The tilting housing of a robot's wrist bends ±125° about the wrist body and carries the twist reducer. Sizes count from where the bend and twist axes cross. On one side the bend reducer's 230 mm case seats at 112 mm, with M8 screws on a 260 mm circle. On the other side a bearing of 125 mm outside sits at 92 to 105 mm, with a 120 mm seal inside it. Between them turns the wrist body, 230 mm across near the reducer and 144 mm beyond. The twist reducer bolts on 178 mm ahead, with a 140 mm pilot and twelve M8 on a 194 mm circle. Beside the bearing, at 110 to 126 mm, run gears of 148 and 100 mm, 120 mm apart, and the smaller one's 52 mm cartridge; a cover on seven M6 screws shuts them in at 136 mm. A 12 mm pin in the front of that side, 124 mm out along the bend axis and 48 mm across from it, keeps the stator of the tool's rotary feed-through from turning. Just past 125° the nose meets stop pads on the wrist body's neck, 61.5 mm from the neck's axis. Peak bending torque is 4,500 N m. Grease must stay in. 400 a year.

Two cheeks that meet only at the nose leave the back open, so the housing can swing ±125° past the wrist body's neck. With a bearing on each side, the load does not hang from the reducer alone.

Ductile iron, sand-cast, gives the curved inside without machining: a core forms it 4 mm clear of the turning body. The reducer's ring has twenty M8 threads. At peak torque they share 4,500 / 0.13 = 35 kN, or 1.7 kN each, which friction carries.

The other cheek is a gear case with milled pockets for the two gears, open to the outside so that they go on last. Its bearing seat is circle-milled with 0.06 mm of play for bonding. Separate pairs of M10 ports feed grease to the spur gears and to the bevel pair in the nose.

CAD program (build123d, mm):

```python
"""Wrist fork."""

import math
from collections import namedtuple
from functools import cache
from build123d import *

X, Y, Z = (1, 0, 0), (0, 1, 0), (0, 0, 1)
NY = (0, -1, 0)
Seat = namedtuple("Seat", "name at way d depth island lead", defaults=(0, False))  # round face, recess or bore; island: a spigot left standing; lead: its chamfer, in LEADs
Flat = namedtuple("Flat", "name at way across along depth")  # oblong face
Lobed = namedtuple("Lobed", "name at way lobes depth")  # a polygon shaft end
Holes = namedtuple("Holes", "name at way d depth tapped through sunk fine", defaults=(False, False, 0, 0))  # sunk: depth of the counterbore; fine: pitch of a fine thread
DRAFT, STOCK = 1, 3  # sand castings: degrees, and machining stock
LEAD = 1
SLIDE = 0.012
BOND = 0.06
MILL_R = 8  # corner of a milled pocket
PITCH = {4: 0.7, 5: 0.8, 6: 1, 8: 1.25, 10: 1.5, 12: 1.75, 16: 2, 20: 2.5}
TAP_DRILL = {4: 3.3, 5: 4.2, 6: 5, 8: 6.8, 10: 8.5, 12: 10.2, 16: 14, 20: 17.5}
COUNTERBORE = {5.5: 10, 6.6: 11, 9: 15, 11: 17.5, 13.5: 20, 17.5: 26, 22: 33}
HEAD_R = 72
CARTRIDGE_D = 52
J5_BODY_R = 115
J5_CASE_BOLTS = 130
RING_R = 145
RING_IN = -72
RING_OUT = -112
GEARCASE_R, GEARCASE_IN, GEARCASE_FLOOR, GEARCASE_TOP = 100, 84, 101, 136
TRUNNION_Y = 105  # outer face of the trunnion's bearing, which has a lip seal under it
NOSE_BACK, NOSE_FACE, NOSE_HALF = 146, 178, 105
LAYSHAFT_X = 120
LAY_BOLTS = 33
LAY_SEAT = 98
J6_PILOT = 140
J6_CASE_BOLTS = 97
COVER_SCREWS = [(-89, 0), (-45, 77), (-45, -77), (60, 84), (60, -84), (166, 66), (166, -66)]
TORQUE_PIN, TORQUE_PIN_D, TORQUE_PIN_SEAT = (191, 124, 48), 12, 18  # keeps the stator of the tool's rotary feed-through from turning


def facing(at, way):
    """The plane through a point whose normal is one of the axes."""
    return Plane(origin=at, x_dir=Y if way[0] else X, z_dir=way)


def polar(r, angle):
    return r * math.cos(math.radians(angle)), r * math.sin(math.radians(angle))


def ring(at, way, r, count, start=0, skip=()):
    """The points of a bolt circle."""
    return [tuple(facing(at, way).from_local_coords(polar(r, start + 360 * k / count))) for k in range(count) if k not in skip]


def belt(*lobes, inset=0):
    """The outline that runs anticlockwise round circles (u, v, radius); a negative radius is a hollow corner."""
    lobes = [(Vector(u, v), r - inset) for u, v, r in lobes]
    runs, edges = [], []
    for (a, ra), (b, rb) in zip(lobes, lobes[1:] + lobes[:1]):
        along, lean = (b - a).normalized(), (ra - rb) / (b - a).length
        out = along * lean + Vector(along.Y, -along.X) * math.sqrt(1 - lean * lean)
        runs.append((a + out * ra, b + out * rb))
    for (p, q), (following, _) in zip(runs, runs[1:] + runs[:1]):
        edges.append(Edge.make_line(p, q))
        if (following - q).length > 1e-6:
            edges.append(Edge.make_tangent_arc(q, q - p, following))
    return Face(Wire(edges))


def rounded(*corners):
    """A polygon (u, v, corner radius), anticlockwise."""
    lobes = []
    for k, (u, v, r) in enumerate(corners):
        here = Vector(u, v)
        back, ahead = ((Vector(*corners[(k + s) % len(corners)][:2]) - here).normalized() for s in (-1, 1))
        centre = here + (back + ahead) * (r / abs(ahead.cross(back).Z))
        lobes.append((centre.X, centre.Y, math.copysign(r, ahead.cross(back).Z)))
    return belt(*lobes)


def oblong(u0, u1, v0, v1, r):
    return rounded((u0, v0, r), (u1, v0, r), (u1, v1, r), (u0, v1, r))


def disc(u, v, r):
    return Face(Wire.make_circle(r, Plane((u, v, 0))))


def polygon(lobes, grow=0):
    """Three lobes of constant width, one of them on +x. Each centre carries a crest, and the flank opposite."""
    centre, crest = 2 * lobes.rise / (2 - math.sqrt(3)), lobes.d / 2 + lobes.rise
    arcs = [(Vector(*polar(centre * (-1) ** k, 60 * k)), grow + (lobes.d - crest + centre if k % 2 else crest - centre), 60 * k) for k in range(6)]
    return Face(Wire([Edge.make_three_point_arc(*[at + Vector(*polar(r, towards + a)) for a in (-30, 0, 30)]) for at, r, towards in arcs]))


def laid(face, axis, level):
    """An outline across an axis: (u, v) is (y, z) across X, (x, z) across Y and (x, y) across Z."""
    return Pos(Vector(axis) * level) * ({X: Plane.YZ, Y: Plane.XZ, Z: Plane.XY}[axis] * face)


def slab(face, axis, start, end, edge=0, draft=DRAFT):
    """An outline drawn out from start to end, with draft and a rounded far edge."""
    way = Vector(axis) * math.copysign(1, end - start)
    face = laid(face, axis, start)
    with BuildPart() as body:
        extrude(face if face.normal_at().dot(way) > 0 else -face, abs(end - start), dir=way, taper=draft)
        if edge:
            fillet(body.faces().sort_by(Axis((0, 0, 0), way))[-1].edges(), edge)
    return body.part


def prism(face, axis, start, end):
    return slab(face, axis, start, end, draft=0)


def parted(face, axis, low, parting, high, edge=0):
    """An outline drawn out both ways from the parting."""
    return slab(face, axis, parting, low, edge) + slab(face, axis, parting, high, edge)


def spun(corners, axis=Z, at=(0, 0, 0)):
    """A body of revolution from its half section (radius, height, corner radius)."""
    with BuildPart() as body:
        revolve(Plane.XZ * rounded(*[(*c, 0)[:3] for c in corners]), Axis.Z)
    return Location(facing(at, axis)) * Rot(0, 0, 37) * body.part


def rod(d, axis, start, end, u=0, v=0):
    return prism(disc(u, v, d / 2), axis, start, end)


def pitch_of(holes):
    return holes.fine or PITCH[holes.d]


def tap_drill(holes):
    return holes.d - holes.fine if holes.fine else TAP_DRILL[holes.d]


def is_reamed(f):
    return isinstance(f, Holes) and "H7" in f.name


def under_ream(d):
    """The drill that goes before a reamer."""
    return round(d) - (0.3 if d < 13 else 0.5)


def drill_size(holes):
    return tap_drill(holes) if holes.tapped else under_ream(holes.d) if is_reamed(holes) else holes.d


def drill_depth(holes):
    """A blind hole is drilled two pitches past its thread, or a little past the reamer."""
    return holes.depth if holes.through else holes.depth + (2 * pitch_of(holes) if holes.tapped else 2 * is_reamed(holes))


def cutter(f):
    """What a feature takes away, about its own origin."""
    if isinstance(f, Flat):
        return prism(oblong(-f.across / 2, f.across / 2, -f.along / 2, f.along / 2, MILL_R), Z, 0, f.depth)
    if isinstance(f, Lobed):
        return rod(2 * f.lobes.d, Z, 0, f.depth) - prism(polygon(f.lobes, -SLIDE / 2), Z, 0, f.depth)
    r = f.d / 2
    if isinstance(f, Holes):
        core, deep, point = drill_size(f) / 2, drill_depth(f), 0.364 if is_reamed(f) else 0.6
        tip = [(0, -deep)] if f.through else [(0, -deep - point * core), *([(core, -deep), (core, -f.depth)] if core < r else [])]
        mouth = [(r, -f.sunk), (COUNTERBORE[f.d] / 2, -f.sunk), (COUNTERBORE[f.d] / 2, 0)] if f.sunk else [(r, 0)]
        return spun([*tip, (r, -f.depth), *mouth, (0, 0)])
    hub, lead = f.island / 2, isinstance(f, Seat) and f.lead * LEAD
    outer = [(r, f.depth - lead), (r + lead, f.depth)] if lead and not hub else [(r, f.depth)]
    inner = [(hub - lead, f.depth), (hub, f.depth - lead)] if lead and hub else [(hub, f.depth)]
    return spun([(hub, 0), (r, 0), *outer, *inner])


def machine(features):
    """Cuts the features into the part that is being built."""
    for f in features:
        tool = cutter(f)
        add([Location(facing(p, f.way)) * tool for p in f.at], mode=Mode.SUBTRACT)


def cut(*bodies):
    for body in bodies:
        add(body, mode=Mode.SUBTRACT)


def keep(body):
    add(body, mode=Mode.INTERSECT)


def gearcase_outline(inset=0):
    return belt((0, 0, GEARCASE_R), (150, -50, 42), (150, 50, 42), inset=inset)


@cache
def fork_skin():
    """The tilting housing: reducer ring, nose plate, bevel drum and gear cheek. Its inner faces are formed by a core."""
    nose = NOSE_FACE + 6
    with BuildPart() as fork:
        add(slab(belt((0, 0, RING_R), (nose - 24, -NOSE_HALF + 22, 20), (nose - 24, NOSE_HALF - 22, 20)), Y, RING_OUT - 10, RING_IN, 6, draft=0))
        add(slab(gearcase_outline(), Y, GEARCASE_TOP + 10, 109, 5, draft=0))
        add(slab(belt((0, 0, 90), (LAYSHAFT_X - 4, 0, 64)), Y, 112, GEARCASE_IN, 6, draft=0))
        add(slab(oblong(RING_OUT + 4, 114, -NOSE_HALF, NOSE_HALF, 26), X, nose, NOSE_BACK, 8, draft=0) & parted(oblong(100, nose - 1, -150, 150, 6), Z, -150, 0, 150))
        add(spun([(0, -80), (42, -80), (42, 90), (0, 90)], Y, (LAYSHAFT_X, 0, 0)))
        add(spun([(0, 122), (40, 122), (70, NOSE_BACK + 1), (0, NOSE_BACK + 1)], X))
        cut(spun([(0, RING_IN), (J5_BODY_R + 4, RING_IN), (J5_BODY_R + 4, -31, 8), (HEAD_R + 4, -18.5), (0, -18.5)], Y))  # sweep of the wrist body
        keep(parted(oblong(-170, 191.5, RING_OUT - 5.5, GEARCASE_TOP + 5, 4), Z, -160, 0, 160))
    return fork.part


def fork_rooms():
    return [rod(2 * (J5_BODY_R - STOCK), Y, RING_OUT - 45, RING_IN + 5), rod(110, Y, GEARCASE_IN - 5, GEARCASE_TOP + 45),
            rod(47, Y, 8, GEARCASE_TOP + 45, LAYSHAFT_X) + rod(58, X, LAYSHAFT_X + 5, NOSE_FACE + 55)]


FORK_CUTS = [
    Seat("reducer face", [(0, RING_OUT, 0)], NY, 440, 10),
    Seat("reducer bore H7", [(0, RING_IN + 1, 0)], NY, 2 * J5_BODY_R, RING_IN + 1 - RING_OUT, lead=True),
    Flat("cover face", [(46, GEARCASE_TOP, 0)], Y, 310, 220, 10),
    Seat("wheel pocket", [(0, TRUNNION_Y, 0)], Y, 156, GEARCASE_TOP - TRUNNION_Y),
    Seat("pinion pocket", [(LAYSHAFT_X, GEARCASE_FLOOR, 0)], Y, 106, GEARCASE_TOP - GEARCASE_FLOOR),
    Seat("seal seat H8", [(0, GEARCASE_IN - 1, 0)], Y, 120, TRUNNION_Y - GEARCASE_IN + 1),
    Seat("bearing seat", [(0, TRUNNION_Y - 13, 0)], Y, 125 + BOND, 13, lead=True),
    Seat("cartridge recess", [(LAYSHAFT_X, LAY_SEAT, 0)], Y, 82, GEARCASE_FLOOR - LAY_SEAT),
    Seat("cartridge bore H7", [(LAYSHAFT_X, 20, 0)], Y, CARTRIDGE_D, LAY_SEAT - 20, lead=True),
    Seat("J6 reducer face", [(NOSE_FACE, 0, 0)], X, 2 * NOSE_HALF + 4, 16),
    Seat("J6 reducer pilot H7", [(NOSE_FACE - 9, 0, 0)], X, J6_PILOT, 9, lead=True),
    Holes("reducer screws", ring((0, RING_OUT, 0), NY, J5_CASE_BOLTS, 16) + ring((0, RING_OUT, 0), NY, J5_CASE_BOLTS, 4, 11.25), NY, 8, 20, True),
    Holes("cover screws", [(x, GEARCASE_TOP, z) for x, z in COVER_SCREWS], Y, 6, 14, True),
    Holes("cartridge screws", ring((LAYSHAFT_X, LAY_SEAT, 0), Y, LAY_BOLTS, 4, 45), Y, 5, 9, True),
    Holes("torque pin H7", [TORQUE_PIN], X, TORQUE_PIN_D, TORQUE_PIN_SEAT),
    Holes("J6 reducer screws", ring((NOSE_FACE, 0, 0), X, J6_CASE_BOLTS, 12, 15), X, 8, 16, True),
    *[f for s in (1, -1) for f in (  # to the spur gears and to the last bevel pair
        Holes("grease ports", [(0, 122, s * GEARCASE_R)], (0, 0, s), 10, 23, True, True),
        Holes("grease ports", [(162, 0, s * NOSE_HALF)], (0, 0, s), 10, 14, True),
        Holes("grease ways", [(162, 0, s * NOSE_HALF)], (0, 0, s), 7, 77, through=True))],
]

with BuildPart() as fork:
    add(fork_skin())
    cut(*fork_rooms())
    machine(FORK_CUTS)

result = fork.part
```
